- Fixed foot of a six-axis arm; it carries the waist reducer and takes in the cables. 300 a year.
- Datum: waist axis, floor at z = 0, x forward.
- Floor: four M16 anchors at (±155, ±155), two Ø10 dowels at (165, ±115); plinth 420 square, overhang allowed only at the back.
- Reducer: Ø150 face at z = 90 with a Ø93 × 5 spigot; eight M10 × 40 on a 118 circle, driven from below.
- Cable tube Ø49.9 on the axis; its Ø86 flange bolts on at z = 66, four M4 on a 74 circle.
- The turret turns above z = 183; below that, its gear housing sweeps radius 143 down to z = 142, the reducer's flange Ø222, with its screw heads, down to z = 112, and the reducer's case Ø182 down to z = 97. Its stop lug sweeps outside radius 183, above z = 162.
- Stop post Ø22, sunk 20 at x = −202 from z = 159; 5.9 kN sideways.
- Connector plate 270 × 124 at x = −307, centred at z = 80, eight M5.
- A metre of loose harness lies below the reducer.
- Old grease: M8 hose elbow at (0, 38), screwed in from below at z = 66; its hose ends at an M10 union in the drum's +y side, z = 72.
- Closing plate Ø312 × 1.9, sunk 5 into the sole, six M4 on a 296 circle; a Ø9 drain in it.
- Zero mark for the waist: a slot 6.35 wide and 2.5 deep across the rim at +y, under the turret's.
- Loads: 1,500 Nm tilting, 1,200 Nm about the axis. Splashed coolant.

The reducer must not tilt on its seat, so I want a stiff closed drum with room for cables under it. Ductile iron, sand-cast with cores, gives drum, rear box and feet in one piece at 300 a year.

The drum is about Ø360 with a wall of about 7 mm. The deck that carries the reducer is a cone: 20 mm thick beside the boss, rising to the wall. It braces the boss better than a flat plate and leaves the harness its room. The boss is 24 mm thick between the reducer's face and the tube's.

Tilting over a corner puts 1,500 / (0.31 × √2) = 3.4 kN on one anchor, so 25 mm feet with spot-faced seats suffice. The rim ends at z = 180, 3 mm under the turret. The box stays 156 high, so the lug passes over it.

A Ø280 mouth in the sole and the rear window support the core and later let hands in. Four Ø9 holes drain the deck into the cable room, and the closing plate's hole lets the coolant on into the plate's recess. The sole and the plinth would shut that recess all round, and the coolant would back up into the cable room, under the mains connectors. So a milled groove 10 wide and 3 deep runs from the recess to the sole's front edge, 27 mm long, and lets it out onto the plinth. Milling needs only the top, the sole and the rear; one side gets a single drilled and tapped hole, for the old grease's hose.

CAD program (CadQuery, mm):

```python
"""Base."""

import math
import cadquery as cq


def facing(normal, x_dir):
    """Planes that look one way, by the point that they pass through."""
    return lambda x=0, y=0, z=0: cq.Plane((x, y, z), x_dir, normal)


top, under = facing((0, 0, 1), (1, 0, 0)), facing((0, 0, -1), (1, 0, 0))
far, rear = facing((0, 1, 0), (1, 0, 0)), facing((-1, 0, 0), (0, 1, 0))


def polar(radius, degrees):
    return radius * math.cos(math.radians(degrees)), radius * math.sin(math.radians(degrees))


def ring(circle, count, start=0):
    return tuple(polar(circle / 2, start + 360 * k / count) for k in range(count))


def grid(xs, ys):
    return tuple((x, y) for x in xs for y in ys)


def oblong(width, height, radius, x=0, y=0):
    """The corners (x, y, radius) of a rounded rectangle."""
    return [(x + i * width / 2, y + j * height / 2, radius) for i, j in ((-1, -1), (1, -1), (1, 1), (-1, 1))]


def mirrored(half):
    """An outline that is symmetric about x, from its corners on the -y side."""
    return [*half, *((x, -y, *r) for x, y, *r in reversed(half) if y)]


class Screws:
    def __init__(self, m, length, grip, points=((0, 0),)):
        self.m, self.length, self.grip, self.points = m, length, grip, points


STOCK = 3  # of castings
LEAD_IN = 0.5
MARK_LENGTH, MARK_WIDTH, MARK_DEPTH = 22, 6.35, 2.5  # zero marks: a gauge key enters the slots of both links when an axis is at its zero
PITCH = {3: 0.5, 4: 0.7, 5: 0.8, 6: 1, 8: 1.25, 10: 1.5}
CLEARANCE = {3: 3.4, 4: 4.5, 5: 5.5, 6: 6.6, 8: 9, 10: 11}
THIN_SHEET = 1.9
PLATE = 4.76
CENTRE = ((0, 0),)
J1_OUTPUT_SCREWS = Screws(10, 40, 24, ring(118, 8, 22.5))
J1_SPIGOT = (93, 5)  # under the carrier
GREASE_ROOM = 3  # under the reducer's spigot, where its old grease reaches the outlet
TUBE_SEAL_BORE = 50
TUBE_RING_BORE, TUBE_RING_CORD = 56, 2
GROOVE_DEPTH, GROOVE_WIDTH = 0.75, 1.4  # times the cord
PLUG = Screws(8, 8, 0)  # the grease outlet's thread; here it takes the M8 hose elbow
POST_D = 22
POST_SEAT = 20
POST_SCREW = Screws(6, 40, 31)
POST_BOSS_D, POST_BOSS_DEPTH = 36, 40
DRUM_R, DRUM_HEIGHT, BASE_WALL = 181, 180, 6.5
FOOT_SPAN, FOOT_SIZE, FOOT_HEIGHT, FOOT_CORNER, FOOT_RING_R = 372, 140, 25, 18, 184
BOX_HEIGHT = 156
BOX_PLAN = mirrored([(-313, -160, 8), (-235, -160, 8), (-193, -115, 8), (-100, -115, 0)])
BOX_ROOM = mirrored([(-299, -151, 6), (-239, -151, 6), (-197, -106, 6), (-120, -106, 0)])
DECK, DECK_RIM, DECK_FLAT_R = (68, 88), (129, 140), 100  # underside and top, round the boss and at the wall: a cone, as stiff against tilting as the reducer on it
BOX_ARCH = 100  # top of the opening from the box into the drum
DECK_BOSS_D, CARRIER_Z = 154, 90
BASE_FLOOR, BASE_LEDGE, BASE_MOUTH_D = 7, 18, 280
BASE_SOLE, BASE_RIM, BASE_FOOT = under(), top(z=DRUM_HEIGHT), top(z=FOOT_HEIGHT - 2)
DECK_UNDER_Z = CARRIER_Z - J1_OUTPUT_SCREWS.grip
DECK_TOP, DECK_UNDER = top(z=CARRIER_Z), under(z=DECK_UNDER_Z)
ANCHORS, ANCHOR_D, ANCHOR_SEAT_D = grid((-155, 155), (-155, 155)), 18, 34  # for M16
DRAINS, DRAIN_D = ring(184, 4, 45), 9  # in the deck, and one in the closing plate
J1_OUTLET_AT = (0, -38)
OUTLET_Z = 72
UNION_THREAD = 10
BASE_DOWELS, BASE_DOWEL_D = grid((165,), (-115, 115)), 10
CLOSING_D, CLOSING_SINK = 312, 5
CLOSING_SCREWS = Screws(4, 8, THIN_SHEET, ring(296, 6, 30))
SOLE_DRAIN, SOLE_DRAIN_DEPTH = (40, 10, 0, 170), 3  # a groove from the closing plate's recess out past the sole's front edge
PANEL = rear(x=-307, z=80)
PANEL_SIZE, PANEL_WINDOW = (270, 124, 11), (236, 88, 10)
PANEL_SCREWS = Screws(5, 12, PLATE, grid((-125, -42, 42, 125), (-53, 53)))
STOP_X, STOP_Z = -202, BOX_HEIGHT + 3
STOP_SEAT, STOP_BOSS = top(x=STOP_X, z=STOP_Z), (46, POST_BOSS_D, 16, 5)
TUBE_BORE = 44
TUBE_SCREWS = Screws(4, 12, 5, ring(74, 4, 45))


def outline(plane, corners):
    """A closed outline on the plane, from corners (x, y) or (x, y, radius)."""
    points = [cq.Vector(c[0], c[1]) for c in corners]
    turns = []
    for k, corner in enumerate(corners):
        point = points[k]
        way_in = (point - points[k - 1]).normalized()
        way_out = (points[(k + 1) % len(points)] - point).normalized()
        radius = corner[2] if len(corner) > 2 else 0
        cut = radius * math.tan(way_in.getAngle(way_out) / 2)
        turns.append((point - way_in * cut, point + way_out * cut, radius))
    drawn = cq.Workplane(plane).moveTo(turns[0][1].x, turns[0][1].y)
    for start, end, radius in turns[1:] + turns[:1]:
        drawn = drawn.lineTo(start.x, start.y)
        if radius:
            drawn = drawn.tangentArcPoint((end.x, end.y), relative=False)
    return drawn.close()


def slab(plane, corners, height, edge, draft):
    """A drafted cast body with a rounded top."""
    return outline(plane, corners).extrude(height, taper=draft).faces(">Z").edges().fillet(edge)


def turned(profile):
    """A solid of revolution about Z, from corners (radius, height)."""
    return outline("XZ", profile).revolve(360, (0, 0, 0), (0, 1, 0))


def disc(plane, d, height, points=CENTRE):
    """Cylinders along the plane's normal or, with a negative height, against it."""
    return cq.Workplane(plane).pushPoints(points).circle(d / 2).extrude(height)


def sunk(plane, profile, points=CENTRE):
    """Turned cutters about the plane's normal, at each of the points."""
    tool = turned(profile).val()
    return cq.Workplane(plane).pushPoints(points).eachpoint(lambda loc: tool.moved(loc), True)


def bored(plane, steps):
    """A stepped bore, each step (diameter, depth from the plane) with a lead-in."""
    profile, level = [(0, 0)], 0
    for d, depth in steps:
        profile += [(d / 2 + LEAD_IN, -level), (d / 2, -level - LEAD_IN), (d / 2, -depth)]
        level = depth
    return sunk(plane, [*profile, (0, -level)])


def drill_point(d):
    return d / 2 / math.tan(math.radians(59))


def drilled(plane, d, depth, points=CENTRE):
    return sunk(plane, [(0, 0), (d / 2, 0), (d / 2, -depth), (0, -depth - drill_point(d))], points)


def tap_drill(m):
    return round(m - PITCH[m] + 0.01, 1)


def thread_depths(screws):
    """Depths of the thread and of the drilled hole under it."""
    thread = math.ceil(screws.length - screws.grip + 1.6 * PITCH[screws.m])
    return thread, thread + round(4 * PITCH[screws.m]) / 2


def tapped(plane, screws):
    """Blind threads for the screws."""
    r, core = screws.m / 2, tap_drill(screws.m) / 2
    thread, hole = thread_depths(screws)
    blind = [(0, 0), (r, 0), (r, -thread), (core, -thread), (core, -hole), (0, -hole - drill_point(2 * core))]
    return sunk(plane, blind, screws.points)


def base_outer():
    sole = top(z=-STOCK)
    drum_top = DRUM_HEIGHT + STOCK
    top_r = DRUM_R - (drum_top + STOCK) * math.tan(math.radians(1.1))
    pocket_r = top_r - BASE_WALL
    boss_top = CARRIER_Z + STOCK

    # the drum and the box behind it, with the corner between them rounded
    base = turned([(0, -STOCK), (DRUM_R, -STOCK), (top_r, drum_top), (0, drum_top)])
    base = base.union(slab(sole, BOX_PLAN, BOX_HEIGHT + STOCK, edge=5, draft=1.1))
    corner = cq.selectors.BoxSelector((-183, -120, -STOCK - 1), (-130, 120, BOX_HEIGHT + 1), boundingbox=True)
    base = base.edges(corner).fillet(6)

    # feet
    foot = (FOOT_SPAN - FOOT_SIZE) / 2
    for x, y in grid((-foot, foot), (-foot, foot)):
        plan = oblong(FOOT_SIZE, FOOT_SIZE, FOOT_CORNER, x, y)
        base = base.union(slab(sole, plan, FOOT_HEIGHT + STOCK, edge=3, draft=2))
    base = base.union(slab(sole, oblong(120, 310, 0, -200), FOOT_HEIGHT + STOCK, edge=3, draft=2))
    base = base.union(turned([(0, -STOCK), (FOOT_RING_R, -STOCK), (FOOT_RING_R - 1, FOOT_HEIGHT - 2, 2), (0, FOOT_HEIGHT - 2)]))

    # boss of the stop post
    base = base.union(outline(top(x=STOP_X, z=STOP_Z - 6), oblong(*STOP_BOSS)).extrude(8, taper=2))

    # the pocket over the deck
    return base.cut(turned([
        (0, drum_top), (pocket_r, drum_top), (pocket_r - 1.2, DECK_RIM[1], 8), (DECK_FLAT_R, DECK[1], 10),
        (DECK_BOSS_D / 2 + 1, DECK[1], 4), (DECK_BOSS_D / 2, boss_top), (0, boss_top),
    ]))


def base_room():
    inner_r, boss_z = DRUM_R - BASE_WALL - 1.5, DECK_UNDER_Z - STOCK
    post_boss = outline(STOP_SEAT, oblong(STOP_BOSS[0] + 2, POST_BOSS_D, 12, 7)).extrude(-POST_BOSS_DEPTH)
    drum_room = turned([
        (0, -2 * STOCK), (BASE_MOUTH_D / 2, -2 * STOCK), (BASE_MOUTH_D / 2, BASE_LEDGE), (inner_r, BASE_LEDGE, 6),
        (inner_r - 1.5, DECK_RIM[0], 6), (DECK_FLAT_R + 3, DECK[0], 20), (DECK_BOSS_D / 2 + 6, DECK[0], 6),
        (DECK_BOSS_D / 2, boss_z), (TUBE_BORE / 2, boss_z), (TUBE_BORE / 2, CARRIER_Z + 2 * STOCK), (0, CARRIER_Z + 2 * STOCK),
    ])
    window = outline(rear(x=-287, z=80), oblong(*PANEL_WINDOW)).extrude(30)
    return (
        outline(top(z=BASE_FLOOR), BOX_ROOM)
        .extrude(BOX_HEIGHT - BASE_WALL - BASE_FLOOR)
        .faces("|Z").edges().fillet(4)
        .cut(disc(top(z=BOX_ARCH), 2 * DRUM_R - 4, DRUM_HEIGHT - BOX_ARCH))
        .cut(disc(top(z=DECK[0]), 2 * inner_r - 12, DRUM_HEIGHT - DECK[0]))
        .cut(disc(top(), CLOSING_D + 20, BASE_LEDGE))
        .cut(post_boss)
        .union(drum_room)
        .union(window)
    )


def grease_port(plane, point, depth):
    """The hose elbow's thread, and the way from it into the grease room under the reducer's spigot."""
    r, core = PLUG.m / 2, tap_drill(PLUG.m) / 2
    thread = thread_depths(PLUG)[0]
    return sunk(plane, [(0, 2), (r, 2), (r, -thread), (core, -thread), (core, -depth), (0, -depth)], [point])


def ring_groove(plane, bore, cord):
    middle, half, depth = (bore + cord) / 2, GROOVE_WIDTH * cord / 2, GROOVE_DEPTH * cord
    return cq.Workplane(plane).circle(middle + half).circle(middle - half).extrude(-depth)


# the casting, with the stock taken off its sole and rim
base = (
    base_outer()
    .cut(base_room())
    .intersect(cq.Workplane("XY").box(700, 700, DRUM_HEIGHT, centered=(True, True, False)))
)

# sole and feet
base = (
    base
    .cut(bored(BASE_SOLE, [(CLOSING_D + 2, CLOSING_SINK)]))
    .cut(tapped(under(z=CLOSING_SINK), CLOSING_SCREWS))
    .cut(outline(BASE_SOLE, oblong(*SOLE_DRAIN)).extrude(-SOLE_DRAIN_DEPTH))
    .cut(disc(BASE_SOLE, ANCHOR_D, -FOOT_HEIGHT - 1, ANCHORS))
    .cut(drilled(BASE_SOLE, BASE_DOWEL_D, 15, BASE_DOWELS))
    .cut(disc(BASE_FOOT, ANCHOR_SEAT_D, 2 * STOCK, ANCHORS))
)

# deck
base = (
    base
    .cut(disc(top(z=DECK[1]), DRAIN_D, DECK[0] - DECK[1] - 1, DRAINS))
    .cut(disc(DECK_UNDER, DECK_BOSS_D + 12, 2 * STOCK))
    .cut(disc(DECK_UNDER, CLEARANCE[J1_OUTPUT_SCREWS.m], -J1_OUTPUT_SCREWS.grip, J1_OUTPUT_SCREWS.points))
    .cut(tapped(DECK_UNDER, TUBE_SCREWS))
    .cut(grease_port(DECK_UNDER, J1_OUTLET_AT, 20))
    .cut(disc(far(y=DRUM_R - 1, z=OUTLET_Z), UNION_THREAD, -10))
    .cut(ring_groove(DECK_UNDER, TUBE_RING_BORE, TUBE_RING_CORD))
    .cut(disc(DECK_TOP, DECK_BOSS_D + 6, 2 * STOCK))
    .cut(bored(DECK_TOP, [(J1_SPIGOT[0], J1_SPIGOT[1] + GREASE_ROOM), (TUBE_SEAL_BORE, 30)]))
)

# seat of the stop post, and the zero mark
base = (
    base
    .cut(disc(STOP_SEAT, POST_BOSS_D + 8, 2 * STOCK))
    .cut(bored(STOP_SEAT, [(POST_D, POST_SEAT)]))
    .cut(tapped(top(x=STOP_X, z=STOP_Z - POST_SEAT), POST_SCREW))
    .cut(cq.Workplane(BASE_RIM).pushPoints([(0, 175)]).slot2D(MARK_LENGTH, MARK_WIDTH, 90).extrude(-MARK_DEPTH))
)

# panel
base = (
    base
    .cut(outline(PANEL, oblong(PANEL_SIZE[0] + 2, PANEL_SIZE[1] + 2, PANEL_SIZE[2] + 1)).extrude(10))
    .cut(disc(PANEL, PANEL_SCREWS.m, -10, PANEL_SCREWS.points))
)

result = base
```
